This rod hangs a suction pad's swivel from its guide in a sheet lifter. It slides up and down to follow bowed sheet, and must carry the load at the bottom of its travel.

- Guide: two plain bushes of 15 mm bore, 66 mm over their outer faces. The upper one has a flange of 23 mm diameter to land on.
- Travel: 27 mm, ended above by the swivel's stud meeting the lower bush.
- Stud: its top face is 17 mm in diameter, with an M12 thread 23 mm deep. Flats on the stud take a spanner; the joint is tightened to 20 N m.
- The rod goes in from above, after the swivel is held under the guide.
- Load: 1,180 N in use, 3.2 kN if the pad pulls with all its force.
- Oily dust, indoors.
- 1,600 a year.

The length follows from the guide: 66 mm over the bushes plus 27 mm of travel makes 93 mm under the head. The shank is 14.93 mm, a running fit in the 15 mm bushes.

I turn it from 24 mm hexagon bar in C45. The bar's own flats become the head, so nothing is milled. The head covers the 23 mm flange and takes a spanner from above.

An M12 thread at the lower end enters the stud, and the shank's shoulder seats on the stud's face, so the joint is drawn up solid. Between them is a relief 4 mm long and 9.4 mm in diameter, where the threading tool runs out. This is the weakest section, 69 mm². Tightening loads it to about 120 N/mm² and the full pull of a pad alone to 46.

A centre hole in the threaded end supports the slim rod while it is turned. Zinc plating keeps off rust.

The model, in CadQuery:

```python
"""Stem. z = 0 is the shoulder that seats on the ball stud."""

from math import radians, sqrt, tan
import cadquery as cq

BAR_Z = 152
GUIDE_L = 64
BUSH_BORE = 15
BUSH_FLANGE = 1
STEM_D, STEM_AF, STEM_HEAD = BUSH_BORE - 0.07, 24, 10
STEM_M = 12
STEM_THREAD = 20
RELIEF_D = 9.4
RELIEF_L = 4
CENTRE_D = 4
STEM_DROP, STEM_RISE = 22, 5
BUSH_LOW, BUSH_HIGH = BAR_Z - GUIDE_L / 2 - BUSH_FLANGE, BAR_Z + GUIDE_L / 2 + BUSH_FLANGE
STUD_TOP = BUSH_LOW - STEM_RISE
STEM_L = BUSH_HIGH + STEM_DROP - STUD_TOP

r, thread, relief, top = STEM_D / 2, STEM_M / 2, RELIEF_D / 2, STEM_L + STEM_HEAD
corner = STEM_AF / sqrt(3) + 0.2

hexagon = (
    cq.Workplane("XY", origin=(0, 0, -STEM_THREAD))
    .polygon(6, 2 * STEM_AF / sqrt(3))
    .extrude(STEM_THREAD + top)
)

stem = (
    cq.Workplane("XZ")
    .polyline([
        (0, CENTRE_D / 2 / tan(radians(30)) - STEM_THREAD), (CENTRE_D / 2, -STEM_THREAD),  # centre hole
        (thread - 1.2, -STEM_THREAD), (thread, 1.2 - STEM_THREAD), (thread, -RELIEF_L),
        (relief, -RELIEF_L), (relief, 0), (r - 0.3, 0), (r, 0.3),
        (r, STEM_L), (corner, STEM_L),
        (corner, top - (corner - STEM_AF / 2 + 0.5) * tan(radians(30))),
        (STEM_AF / 2 - 0.5, top), (0, top),
    ])
    .close()
    .revolve(360, (0, 0, 0), (0, 1, 0))
    .intersect(hexagon)
)

result = stem
```
